This body of a small pneumatic gripper holds two opposed 12 mm pistons on one axis, x, with two jaws below; 1,200 are needed a year, for dry cells. From the axis's middle, z up: the machine seats at z 13.5 with four M4 screws on 30 x 30 mm and two 3 mm dowels at y ±15; a pinion shaft with 3.23 and 2.53 mm press ends crosses along y; 3 mm driver pins join the pistons to the jaws at x ±12 and move 2.5 mm outward; two rails, 50.4 x 5.01 x 2.5 mm, have their backs at y ±9.75, z -14.4, and one must close in by 0.045 mm, until its cheek meets a ground shim of 50 x 5.2 x 1 mm, without squeezing the bore; caps seat at x ±25.5 over 12.97 mm plugs. Piston seals are 12.35 mm across, air at 8 bar enters by M3 ports on top and one side, 3 mm switches lie along both sides, and a fingertip 60 mm below the axis may push with 222 N.

The slots, channel and outside run the full length, so the body is a 6061-T6 extrusion, sawn to 51 mm, machined and anodised.

The driver pins need windows in the bore wall, and a seal must pass each one on its way in. There the bore is undercut to 12.7 mm over 6.1 mm, with 30 degree ramps, so that a 12.35 mm seal touches no sharp edge. The plug seats open to 13 mm in the same way.

To close one rail in, a 1 mm slit and a saw cut leave the far cheek on a neck 2 mm thick and 1.6 mm long. Three M2.5 screws cross below the bore and draw the cheek in onto the shim in the slit; the bore's wall stands on the other side of the slit. Moving 0.045 mm at the rail bends the neck at about 170 MPa.

Opening air goes straight to the middle of the bore. Closing air takes a lengthwise gallery, 1.7 mm clear of the opening way, to a feed hole at each end.

CAD program (build123d, mm):

```python
"""Housing, drawn with its tie screws tight. With them slack, the far cheek (+y) stands 0.045 further out at the rail."""

from dataclasses import dataclass
from math import radians, tan
from build123d import *

DRILL_POINT = 140
HANGING = (Align.CENTER, Align.CENTER, Align.MAX)
LEAD_IN = 0.3
SEAL_RAMP = 30  # degrees, at every edge that a seal passes


@dataclass(frozen=True)
class Drilling:
    """A drilled hole, tapped or reamed to fit_depth, with a chamfered mouth. Depths count from the face."""
    d: float
    depth: float
    tap: float = 0
    fine_pitch: float = 0
    ream: float = 0
    fit_depth: float = 0
    mouth: float = 0
    counterbore: float = 0
    counterbore_depth: float = 0

    @property
    def point(self):
        return self.d / 2 / tan(radians(DRILL_POINT / 2))


STROKE = 2.5  # each jaw
BORE = 12
JAW_W = 12.5
JAW_PROUD = 3.5
GROOVE_Z = 8
GROOVE_H = 5.8
DECK_Z = GROOVE_Z - GROOVE_H / 2
DRIVER_X = 12
CLOSE = 0.015
LENGTH, WIDTH, HEIGHT = 51, 38, 32
TOP = 13.5
BOTTOM = TOP - HEIGHT
CORNER_R, LIP_R = 0.5, 0.25
LAND_W, RELIEF_DEPTH, RELIEF_RAMP = 6.8, 0.3, 1
SEAM = 0.3  # chamfer against the caps
SLOT_TOP, SLOT_W = -2.2, 3.1  # for 3 mm slot-type proximity switches
SLOT_DEPTH = 5.5
MOUNT_PITCH, NOTCH_W = 30, 6.2
CHANNEL_W, CHANNEL_TOP = 16.5, -10.7
WINDOW_W, WINDOW_X = 3.4, DRIVER_X + STROKE / 2  # for the driver pins
UNDERCUT_D, UNDERCUT_L = 12.7, STROKE + WINDOW_W + 0.2  # a seal, 12.35 across, passes its window untouched
PLUG_SEAT_D, PLUG_SEAT_L = 13, 3.7  # and the feed way likewise
TIE_X, TIE_Z = (-21, 0, 21), -8.5
PORT_X, PORT_Y, AIR_Z = 4, 6.5, 5
SEAT_D, SEAT_DEPTH, SEAT_CHAMFER = 8.2, 0.9, 0.4
GALLERY_Y, FEED_X = 10.5, 22.3  # closing air
OPENING_Z = 1  # the opening air passes 1.7 under the closing gallery
GREASE_X, GREASE_Z = 1.2, 4.6
SHAFT_SUNK = 1
SEALING_BALL_D = 2.5
LIGHTENING_AT, UPPER_LIGHTENING_Y, UPPER_LIGHTENING_Z = (-10, 0.4), 8, 9.4
CORNER_LIGHTENING_AT = [(-15.3, 3.9), (-15.5, 9.9), (15.5, 9.9), (-15, -14.7), (15, -14.7)]  # y, z
CAP_SCREWS = [(0, 10.4), (-11.75, -5.8), (11.75, -5.8)]  # y, z
SENSOR_AT = (-8.3, 8.2)  # y, z
RAIL_H, RAIL_T, RAIL_GAP = 5, 2.5, 1
GUIDE_Z = BOTTOM - JAW_PROUD + DECK_Z + RAIL_H / 2
RAIL_BACK_Y = JAW_W / 2 + RAIL_GAP + RAIL_T
STOP_HEAD_H = 2.1
SHIM_T = 1
NECK_T, NECK_L = 2, 1.6
PINION_BORE = 3
SHAFT_HEAD_SEAT, SHAFT_TAIL_SEAT, SHAFT_GRIP = 3.2, 2.5, 4
SHAFT_PRESS = 0.03  # its seats also seal the middle chamber, and stay tight when warm and at their widest
SHAFT_STEPS = [(SHAFT_HEAD_SEAT + SHAFT_PRESS, 11.8), (PINION_BORE - CLOSE, 23.6), (SHAFT_TAIL_SEAT + SHAFT_PRESS, 27.3)]  # diameter, end
SHAFT_L = 28.3
MOUNT_THREAD = Drilling(3.3, TOP - SLOT_TOP + 0.5, tap=4, fit_depth=8, mouth=4.6)  # M4, and clear for M3 from below
MOUNT_DOWEL = Drilling(2.85, 6, ream=3, fit_depth=5, mouth=3.5)  # 3 H8 for ISO 2338 dowels
FACE_PORT = Drilling(2.5, 9, tap=3, fit_depth=7.8, counterbore=6, counterbore_depth=3)  # M3 air port
SIDE_PORT = Drilling(2.5, 6, tap=3, fit_depth=4.5, mouth=3.3)  # M3 air port
OPENING_WAY = Drilling(2.3, 14.5)
CLOSING_WAY = Drilling(2.3, WIDTH / 2 - PORT_Y)
BALL_SEAT = dict(ream=SEALING_BALL_D - 0.04, fit_depth=2, mouth=2.9)  # the ball stops on the step
CROSS_DRILLING = Drilling(2.3, 17, **BALL_SEAT)
GALLERY = Drilling(2.3, LENGTH / 2 + 0.2, **BALL_SEAT)
FEED_MOUTH = Drilling(2.3, 6, **BALL_SEAT)
FEED_WAY = Drilling(1.5, 17.3)
SHAFT_ENTRY = Drilling(3.3, (WIDTH - BORE) / 2 - SHAFT_GRIP, mouth=3.6)
SHAFT_SEAT = Drilling(3, WIDTH / 2 - 4, ream=SHAFT_HEAD_SEAT, fit_depth=WIDTH / 2 - 5)
TAIL_SEAT = Drilling(2.35, SHAFT_SUNK + SHAFT_L, ream=SHAFT_TAIL_SEAT, fit_depth=SHAFT_SUNK + SHAFT_STEPS[-1][1])
KNOCK_OUT = Drilling(2, 9, mouth=2.3)  # for a punch behind the shaft
GREASE_THREAD = Drilling(3.3, 6.7, tap=4, fit_depth=5.4, mouth=4.2)
GREASE_WAY = Drilling(1.5, 17)
TIE_THREAD = Drilling(2.05, 9, tap=2.5, fit_depth=10, mouth=3.1)
TIE_CLEARANCE = Drilling(2.7, WIDTH - 8, mouth=5.2, counterbore=4.8, counterbore_depth=5)
CAP_THREAD = Drilling(1.6, 4.5, tap=2, fit_depth=3.7, mouth=2.3)
STOP_THREAD = Drilling(2.05, WIDTH / 2 - RAIL_BACK_Y + 1, tap=2.5, fit_depth=7, mouth=5.6, counterbore=5.3, counterbore_depth=STOP_HEAD_H)
SENSOR_SEAT = Drilling(7, 19, tap=8, fine_pitch=1, fit_depth=9, mouth=8.2)  # M8 x 1, for an optional threaded Hall probe
LIGHTENING = Drilling(5, 18, mouth=5.3)
UPPER_LIGHTENING = Drilling(5.5, 15.5, mouth=5.8)
CORNER_LIGHTENING = Drilling(5, 5.6, mouth=5.2)
SIDES = (1, -1)
MOUNT_POINTS = [(i * MOUNT_PITCH / 2, j * MOUNT_PITCH / 2) for i in SIDES for j in SIDES]
FACE_PORTS = [(-PORT_X, -PORT_Y), (PORT_X, PORT_Y)]
OPENING_PORT, CLOSING_PORT = (-PORT_X, WIDTH / 2, OPENING_Z), (PORT_X, WIDTH / 2, AIR_Z)
HOUSING_HOLES = {
    (0, 0, 1): [
        (MOUNT_THREAD, [(x, y, TOP) for x, y in MOUNT_POINTS]),
        (MOUNT_DOWEL, [(0, s * MOUNT_PITCH / 2, TOP) for s in SIDES]),
        (FACE_PORT, [(x, y, TOP) for x, y in FACE_PORTS])],
    (0, 1, 0): [
        (SIDE_PORT, [OPENING_PORT, CLOSING_PORT]),
        (OPENING_WAY, [OPENING_PORT]),
        (CLOSING_WAY, [CLOSING_PORT]),
        (KNOCK_OUT, [(0, WIDTH / 2, 0)]),
        (FEED_MOUTH, [(s * FEED_X, WIDTH / 2, AIR_Z) for s in SIDES]),
        (FEED_WAY, [(s * FEED_X, WIDTH / 2, AIR_Z) for s in SIDES]),
        (STOP_THREAD, [(0, WIDTH / 2, GUIDE_Z)]),
        (TIE_CLEARANCE, [(x, WIDTH / 2, TIE_Z) for x in TIE_X])],
    (0, -1, 0): [
        (CROSS_DRILLING, [(-PORT_X, -WIDTH / 2, AIR_Z)]),
        (GREASE_THREAD, [(GREASE_X, -WIDTH / 2, GREASE_Z)]),
        (GREASE_WAY, [(GREASE_X, -WIDTH / 2, GREASE_Z)]),
        (SHAFT_ENTRY, [(0, -WIDTH / 2, 0)]),
        (SHAFT_SEAT, [(0, -WIDTH / 2, 0)]),
        (TAIL_SEAT, [(0, -WIDTH / 2, 0)]),
        (TIE_THREAD, [(x, -WIDTH / 2, TIE_Z) for x in TIE_X])],
    **{(end, 0, 0): [
        (CAP_THREAD, [(end * LENGTH / 2, y, z) for y, z in CAP_SCREWS]),
        (GALLERY, [(end * LENGTH / 2, GALLERY_Y, AIR_Z)]),
        (LIGHTENING, [(end * LENGTH / 2, *LIGHTENING_AT)]),
        (CORNER_LIGHTENING, [(end * LENGTH / 2, y, z) for y, z in CORNER_LIGHTENING_AT]),
        (UPPER_LIGHTENING, [(end * LENGTH / 2, s * UPPER_LIGHTENING_Y, UPPER_LIGHTENING_Z) for s in free_sides]),
        *sensor] for end, free_sides, sensor in ((1, [1], [(SENSOR_SEAT, [(LENGTH / 2, *SENSOR_AT)])]), (-1, SIDES, []))}}


def half_section(points):
    """A sketch of (radius, z) corners, to be revolved about z."""
    with BuildSketch(Plane.XZ) as section:
        Polygon(*points, align=None)
    return section.sketch


def countersink(mouth, d):
    """Chamfers a hole of diameter d at the current locations, at 45 degrees."""
    Cone(d / 2 - 0.1, mouth / 2, (mouth - d) / 2 + 0.1, align=HANGING, mode=Mode.SUBTRACT)


def drill(table):
    """Cuts the holes of a table into the part being built."""
    for normal, rows in table.items():
        for hole, points in rows:
            with Locations(*[Plane(Vector(p) - Vector(normal) * hole.depth, z_dir=normal) for p in points]):
                Cone(0, hole.d / 2, hole.point, align=HANGING, mode=Mode.SUBTRACT)
            with Locations(*[Plane(p, z_dir=normal) for p in points]):
                steps = [(hole.d, hole.depth), (hole.tap or hole.ream, hole.fit_depth), (hole.counterbore, hole.counterbore_depth)]
                for d, depth in steps:
                    if d:
                        Cylinder(d / 2, depth, align=HANGING, mode=Mode.SUBTRACT)
                if hole.mouth:
                    countersink(hole.mouth, max(d for d, _ in steps))


def ramp(d):
    """The length of a seal's ramp from the bore out to diameter d."""
    return (d - BORE) / 2 / tan(radians(SEAL_RAMP))


def housing_outline():
    """The outside of the extruded section (y, z), with the relief between the mounting lands."""
    land = WIDTH / 2 - LAND_W
    with BuildSketch() as outline:
        with Locations((0, TOP - HEIGHT / 2)):
            RectangleRounded(WIDTH, HEIGHT, CORNER_R)
        Polygon((-land, TOP), (RELIEF_RAMP - land, TOP - RELIEF_DEPTH), (land - RELIEF_RAMP, TOP - RELIEF_DEPTH), (land, TOP),
                align=None, mode=Mode.SUBTRACT)
    return outline.sketch


def housing_section(stock=0):
    """The extruded section (y, z); stock is left in the rail grooves for milling."""
    with BuildSketch() as section:
        add(housing_outline())
        with Locations(*[(s * (WIDTH - SLOT_DEPTH) / 2, SLOT_TOP - SLOT_W / 2) for s in SIDES]):
            Rectangle(SLOT_DEPTH, SLOT_W, mode=Mode.SUBTRACT)
        fillet([v for v in section.vertices() if abs(v.X) > (WIDTH - SLOT_DEPTH) / 2 and TIE_Z < v.Y < 0], LIP_R)
        # Jaw channel and rail grooves
        with Locations((0, BOTTOM)):
            RectangleRounded(CHANNEL_W, 2 * (CHANNEL_TOP - BOTTOM), CORNER_R, mode=Mode.SUBTRACT)
        fillet([v for v in section.vertices().group_by(Axis.Y)[0] if abs(v.X) < RAIL_BACK_Y], CORNER_R)
        with Locations((0, GUIDE_Z)):
            Rectangle(2 * (RAIL_BACK_Y - stock), RAIL_H - 2 * stock, mode=Mode.SUBTRACT)
    return section.sketch


def bore_section():
    """Half the cylinder, from the middle out: bore, undercut at the window, bore, plug seat and lead-in."""
    inner, outer, end = WINDOW_X - UNDERCUT_L / 2, WINDOW_X + UNDERCUT_L / 2, LENGTH / 2
    seat, mouth = end - PLUG_SEAT_L, end - ramp(BORE + 2 * LEAD_IN)
    return half_section([
        (0, 0), (BORE / 2, 0), (BORE / 2, inner - ramp(UNDERCUT_D)), (UNDERCUT_D / 2, inner), (UNDERCUT_D / 2, outer),
        (BORE / 2, outer + ramp(UNDERCUT_D)), (BORE / 2, seat - ramp(PLUG_SEAT_D)), (PLUG_SEAT_D / 2, seat),
        (PLUG_SEAT_D / 2, mouth), (PLUG_SEAT_D / 2 + LEAD_IN, end), (0, end)])


with BuildPart() as housing:
    extrude(Plane.YZ * housing_outline(), LENGTH / 2, both=True)
    chamfer(housing.edges().group_by(Axis.X)[0] + housing.edges().group_by(Axis.X)[-1], SEAM)
    extrude(Plane.YZ * housing_section(), LENGTH / 2, both=True, mode=Mode.INTERSECT)
    for s in SIDES:
        revolve(Rot(0, s * 90, 0) * Rot(0, 0, 90) * bore_section(), Axis.X, mode=Mode.SUBTRACT)
    # The shim's slit, and the saw cut that leaves the far cheek its neck
    with Locations((0, CHANNEL_W / 2, SLOT_TOP)):
        Box(LENGTH, SHIM_T, SLOT_TOP - GUIDE_Z, align=(Align.CENTER, Align.MAX, Align.MAX), mode=Mode.SUBTRACT)
    with Locations((0, CHANNEL_W / 2 + NECK_T, SLOT_TOP)):
        Box(LENGTH, WIDTH / 2, NECK_L, align=(Align.CENTER, Align.MIN, Align.MAX), mode=Mode.SUBTRACT)
    # Notches for the heads of M3 screws that mount it from the jaw side
    with BuildSketch(Plane.XY.offset(BOTTOM)):
        with Locations(*[(x, y * WIDTH / MOUNT_PITCH) for x, y in MOUNT_POINTS]):
            SlotCenterToCenter(WIDTH - MOUNT_PITCH, NOTCH_W, rotation=90)
    extrude(amount=SLOT_TOP - BOTTOM, mode=Mode.SUBTRACT)
    # Windows for the driver pins
    with BuildSketch():
        with Locations(*[(s * WINDOW_X, 0) for s in SIDES]):
            SlotCenterToCenter(STROKE, WINDOW_W)
    extrude(amount=CHANNEL_TOP, mode=Mode.SUBTRACT)
    # Seats for an adapter plate's sealing rings
    with Locations(*[(x, y, TOP - RELIEF_DEPTH) for x, y in FACE_PORTS]):
        Cylinder(SEAT_D / 2, SEAT_DEPTH, align=HANGING, mode=Mode.SUBTRACT)
    with Locations(*[(x, y, TOP) for x, y in FACE_PORTS]):
        countersink(SEAT_D + 2 * (SEAT_CHAMFER + RELIEF_DEPTH), SEAT_D)
    drill(HOUSING_HOLES)

result = housing.part
```
